Each arm of our spraying drone ends in a hollow beam, 58 x 58 mm outside with a 46.4 mm bore and, outside the bore, a channel in each corner that reaches 27 mm across and up from the axis. Its sawn inner mouth opens into the electrical bay. Please close that mouth against spray that gets down the arm, and keep the leads off the sawn edge.

From the axis of a beam on the aircraft's left (y across, z up), the leads pass at: two power leads, 8.5 mm thick, (-11.5, ±9); a 4 mm signal lead, (-7.7, 17); a 2 mm antenna lead at (16, 22) in half of the beams and at (-16, 22) in the others, in a corner channel. On the aircraft's right every y changes sign. The power leads arrive with lugs fitted, 9.6 mm across the barrel, with a flat palm, 11 mm wide and 2 mm thick, flush with the barrel's underside. The signal lead arrives with its plug fitted.

Deck and floor lie at z = ±29. The next beam's mouth mirrors this one, and its seal may be touched: the mirror plane is 30.3 mm from the axis at the mouth and comes 1.2 mm nearer for each millimetre in front of it. We need 12,000 a year.

A soft EPDM sheet, 2.5 mm thick, covers the bore and the corner channels, and is bonded to the metal round them. Rubber lets each hole match its lead exactly, 8.5, 4 and 2 mm, and still stretch over a lug: by 13% at its 9.6 mm barrel, and by about 36% where barrel and palm meet, which is 36 mm round against the hole's 26.7 mm. Soft EPDM bears several times that. The signal lead's plug must pass a hole only 12.6 mm round: a plug 25 mm round stretches it to double, which soft EPDM bears too, so the plug should be no bigger.

The height is the full 58 mm between deck and floor. The width stops at 54.8 mm: at the front of a 2.5 mm sheet the mirror plane is 27.3 mm from the axis, so neighbouring seals just touch. At the sides the sheet laps the corner channels by only 0.4 mm, so it must be bonded on centre.

Both antenna positions are punched, so one pattern serves every beam and is simply turned round for the other side of the aircraft. The price is one unused 2 mm hole in each seal, a small leak. A steel-rule die cuts outline and holes in one stroke.

CAD program (CadQuery, mm):

```python
"""Beam seal. Shuts the beam's inner mouth, and holds the leads off its sawn edge; lugs and plugs stretch through. Drawn flat, with the beam's axis at the origin: X is the brief's y, and Y its z."""

import cadquery as cq

SIDES = (1, -1)
BEAM = 58
ANTENNA_OFFSET = 16
POWER_WAYS = ((-11.5, 9), (-11.5, -9))
SIGNAL_WAY = (-7.7, 17)
COAX_Z = 22
BEAM_SEAL = (54.8, BEAM, 2.5)

BEAM_SEAL_HOLES = [(8.5, POWER_WAYS), (4, [SIGNAL_WAY]), (2, [(s * ANTENNA_OFFSET, COAX_Z) for s in SIDES])]

seal = cq.Workplane("XY").box(*BEAM_SEAL, centered=(True, True, False)).edges("|Z").fillet(1)
for d, points in BEAM_SEAL_HOLES:
    seal = seal.cut(cq.Workplane("XY").pushPoints(points).circle(d / 2).extrude(BEAM_SEAL[2]))

result = seal
```
